This hub joins a rubber tyre to the plastic output shaft of a gear motor on a 600 g teaching robot.

Positions run outward along the axle from the tyre's inner side face.
- Tyre: 26 mm wide and hollow, with two beads 2.7 mm thick at its sides. Relaxed bead bore Ø44.2, hollow between them Ø59.8. It is stretched on and must not creep sideways.
- Shaft: Ø5.4 with two flats 3.7 mm apart; its end is at +2.5.
- Gearbox face at −6.6; screw heads reach −1.2, from 19 mm off the axis outward.
- Nothing may stand beyond the tyre's outer face.
- Torque: 0.08 N m stalled. Load: 18 N at the tyre's middle when the car lands on one wheel.
- Pupils push it on by hand, without tools or glue.
- 12,000 a year.

Twelve thousand a year justify a mould, and ABS is tough enough for a wheel that lands hard. The mould parts at the spokes' outer face, 22 mm out, and the rim drafts 1° both ways from its Ø46 there.

The tyre's middle lies 10.5 mm beyond the shaft's end, so the hub needs all the shaft it can reach. The boss runs back to −4.5, 2.1 mm short of the gearbox, and holds 7 mm of shaft. The flats carry the torque. Over the last 3 mm, six crush ribs stand 0.1 mm into the shaft's outline. They are meant to take up moulding scatter and still let a hand push the wheel home. So between them the bore is 5.5 x 3.8 mm, 0.05 mm clear of the shaft on every side, and a shaft up to 0.1 mm too thick still meets only the ribs. In a bore of the shaft's own size, one moulded 0.05 mm too thick would bind all round. Behind the seat the bore narrows to Ø3.4, which stops the shaft. It also cores the boss, which is only Ø10, with a Ø6 dish in its cap: 3.0 to 3.6 mm of ABS stay round the core, about the most that moulds soundly. A Ø13.4 boss would leave 4.7 to 5.3 mm, against 2.1 mm in the rim's wall, and would sink or draw voids. The slim boss is strong enough: on landing, 18 N x 10.5 mm stress it by about 3 MPa at the shaft's end, and ABS bears about 40 MPa.

Five spokes, 2.6 mm wide and 9 mm deep, join boss and rim. Ten ribs on the rim are 20.6 mm long and stand 1.2 mm proud. They fill the space between the beads and keep them at the edges.

The model, in CadQuery:

```python
"""Wheel hub. The rim's inner edge is on z = 0; the mould parts at the spokes' face."""

import math
import cadquery as cq

SIDES = (1, -1)
DRAFT = 0.6
TYRE_W = 26
TRACK = 136
SIDE_WALL = 2.7
RIM_D, RIM_WALL, RIM_THROAT_D, RIM_LIP, RIM_DRAFT = 46, 2.1, 37, 1.4, math.tan(math.radians(1))
SPOKES, SPOKE_W, SPOKE_FACE, SPOKE_DEPTH, SPOKE_POST_D = 5, 2.6, 22, 9, 3.6
BOSS_D, BOSS_OUT, CAP_H, DISH_D, DISH_DEPTH = 10, 4.5, 2.4, 6, 0.7  # a thicker boss would sink
RIM_RIBS, RIM_RIB_W, RIM_RIB_H = 10, 1.3, 1.2  # keep the tyre's beads apart
HUB_PRESS, HUB_LAND, CRUSH_RIB_R, CRUSH_RIB_PITCH = 0.2, 3, 0.4, 2.2  # six crush ribs grip the shaft
HUB_PLAY = 0.1  # between the ribs, so that a thick shaft doesn't bind
SHAFT_D = 5.4
SHAFT_FLATS = 3.7
SHAFT_L = 37
MOTOR_X = 39


def row(count, pitch):
    """Places of a row of crush ribs about its middle."""
    return [(k - (count - 1) / 2) * pitch for k in range(count)]


def two_flats(plane, d, flats):
    """Section of the gear motor's shaft: a round with two flats."""
    x, y = math.sqrt(d**2 - flats**2) / 2, flats / 2
    return (
        plane.moveTo(-x, -y)
        .lineTo(x, -y)
        .threePointArc((d / 2, 0), (x, y))
        .lineTo(-x, y)
        .threePointArc((-d / 2, 0), (-x, -y))
        .close()
    )


HUB_SEAT = MOTOR_X + SHAFT_L / 2 - (TRACK - TYRE_W) / 2  # where the shaft's end stops in the hub

r, bore, throat, face = RIM_D / 2, RIM_D / 2 - RIM_WALL, RIM_THROAT_D / 2, SPOKE_FACE
lean_in, lean_out = face * RIM_DRAFT, (TYRE_W - face) * RIM_DRAFT

# rim, with a funnel down to the spokes
rim = (
    cq.Workplane("XZ")
    .polyline([
        (bore + lean_in, 0), (r - lean_in, 0), (r, face), (r - lean_out, TYRE_W), (r - RIM_LIP, TYRE_W),
        (throat, face), (throat + 0.1, face - RIM_LIP), (bore, face - RIM_LIP),
    ])
    .close()
    .revolve(360, (0, 0, 0), (0, 1, 0))
)

# boss and dished cap
boss = (
    cq.Workplane("XZ")
    .polyline([
        (0, -BOSS_OUT), (BOSS_D / 2 - (face + BOSS_OUT) * RIM_DRAFT, -BOSS_OUT), (BOSS_D / 2, face),
        (BOSS_D / 2 - 0.5, face + CAP_H), (DISH_D / 2, face + CAP_H),
        (DISH_D / 2 - 1, face + CAP_H - DISH_DEPTH), (0, face + CAP_H - DISH_DEPTH),
    ])
    .close()
    .revolve(360, (0, 0, 0), (0, 1, 0))
)

spokes = (
    cq.Workplane("XY", origin=(0, 0, face))
    .polarArray((bore + BOSS_D / 2) / 2, 180, 360, SPOKES)
    .rect(bore - BOSS_D / 2 + 2, SPOKE_W)
    .extrude(-SPOKE_DEPTH, taper=2)
)

# ejector posts at their ends
posts = (
    cq.Workplane("XY", origin=(0, 0, face - 0.4))
    .polarArray(throat + SPOKE_POST_D / 2 + 0.2, 180, 360, SPOKES)
    .circle(SPOKE_POST_D / 2)
    .extrude(-SPOKE_DEPTH - 1.5, taper=1)
)

hub = rim.union(spokes).union(boss).union(posts)

for length in (TYRE_W - SIDE_WALL - face, SIDE_WALL - face):  # ribs between the tyre's beads
    ribs = (
        cq.Workplane("XY", origin=(0, 0, face))
        .polarArray(r, 0, 360, RIM_RIBS)
        .rect(2 * RIM_RIB_H, RIM_RIB_W + 0.2)
        .extrude(length, taper=DRAFT)
    )
    hub = hub.union(ribs)

# for the TT motor's 5.4 x 3.7 shaft
seat_d, seat_flats = SHAFT_D + HUB_PLAY, SHAFT_FLATS + HUB_PLAY
land = two_flats(cq.Workplane("XY", origin=(0, 0, HUB_SEAT - HUB_LAND)), seat_d, seat_flats).extrude(HUB_LAND)
entry_depth = HUB_SEAT + BOSS_OUT - HUB_LAND
flare = 2 * entry_depth * math.tan(math.radians(0.6))
mouth = two_flats(cq.Workplane("XY", origin=(0, 0, -BOSS_OUT)), seat_d + flare, seat_flats + flare)
entry = two_flats(mouth.workplane(offset=entry_depth), seat_d, seat_flats).loft(ruled=True)
hub = hub.cut(land).cut(entry)
hub = hub.newObject(hub.faces("<Z").val().innerWires()[0].Edges()).chamfer(0.4)

sunk = CRUSH_RIB_R - HUB_PRESS / 2
crush_rib = (
    cq.Workplane("XZ")
    .polyline([
        (0, -1.5), (CRUSH_RIB_R / 2, -1.5), (CRUSH_RIB_R, 0),  # lead-in
        (CRUSH_RIB_R, HUB_LAND), (0, HUB_LAND),
    ])
    .close()
    .revolve(360, (0, 0, 0), (0, 1, 0))
    .val()
)
crush_ribs = (
    cq.Workplane("XY", origin=(0, 0, HUB_SEAT - HUB_LAND))
    .pushPoints(
        [(s * (SHAFT_D / 2 + sunk), 0) for s in SIDES]
        + [(x, s * (SHAFT_FLATS / 2 + sunk)) for x in row(2, CRUSH_RIB_PITCH) for s in SIDES]
    )
    .eachpoint(lambda loc: crush_rib.moved(loc), True)
)
hub = hub.union(crush_ribs)

# cored behind the seat
core = cq.Solid.makeCone(1.7, 1.4, face - 0.3 - HUB_SEAT, pnt=cq.Vector(0, 0, HUB_SEAT))
hub = hub.cut(cq.Workplane(obj=core))

result = hub
```
